- Adjustable end of the push link between a breaker's drive and one of its poles.
- Datum: the end face of the moulded link. A brass insert there has an M6 thread 16 mm deep, and a 5.2 mm lock nut bears on the face.
- The drive's pin, 7.9 mm in diameter and square to the link, lies 20 mm from the face. It must be adjustable by 2 mm each way and then lockable.
- The drive's fork has 9 mm clear between its arms.
- Load along the link: 650 N at every closing; an estimated 1.6 kN at a fault's peak.
- The pin turns in this part at each operation.
- Quantity: 1,500 a year.

Thread and eye in one piece avoid a joint, so I saw a length of 8 x 15 mm steel bar, turn one end to an M6 stud and ream the eye. The bar's 8 mm fits the 9 mm fork with 0.5 mm at each side.

The stud is 22 mm long. At the middle setting the eye's shoulder stands 10 mm off the link, which leaves room for the nut, and 12 mm of thread is engaged. Two turns either way change that to 10 or 14 mm, inside the insert's 16 mm. One turn moves the pin 1 mm.

The eye is 18 mm long, with its 8 mm hole 10 mm from the shoulder. At 1.6 kN the stud carries 80 MPa on its 20 mm² stress area, and the pin presses on the hole with 25 MPa.

The part in CadQuery (millimetres):

```python
"""Link end. Its M6 stud sets the overtravel.

Z = 0 is the eye's shoulder, 10 mm off the link's end face at the middle setting; the stud points to -Z, into the link.
"""

import cadquery as cq

PIN_HOLE = 8
PIN_CHAMFER = 0.5
EYE_W = 8
EYE_H = 15
EYE_L = 18
EYE_PIN = 10
EYE_STUD = 22

pin = (
    cq.Workplane("YZ", origin=(0, 0, EYE_PIN))
    .circle(PIN_HOLE / 2)
    .extrude(EYE_W, both=True)
)

result = (
    cq.Workplane("XY")
    .box(EYE_W, EYE_H, EYE_L, centered=(True, True, False))
    .faces("<Z")
    .workplane()
    .circle(6 / 2)
    .extrude(EYE_STUD)
    .faces("<Z")
    .edges()
    .chamfer(PIN_CHAMFER)
    .cut(pin)
)
```
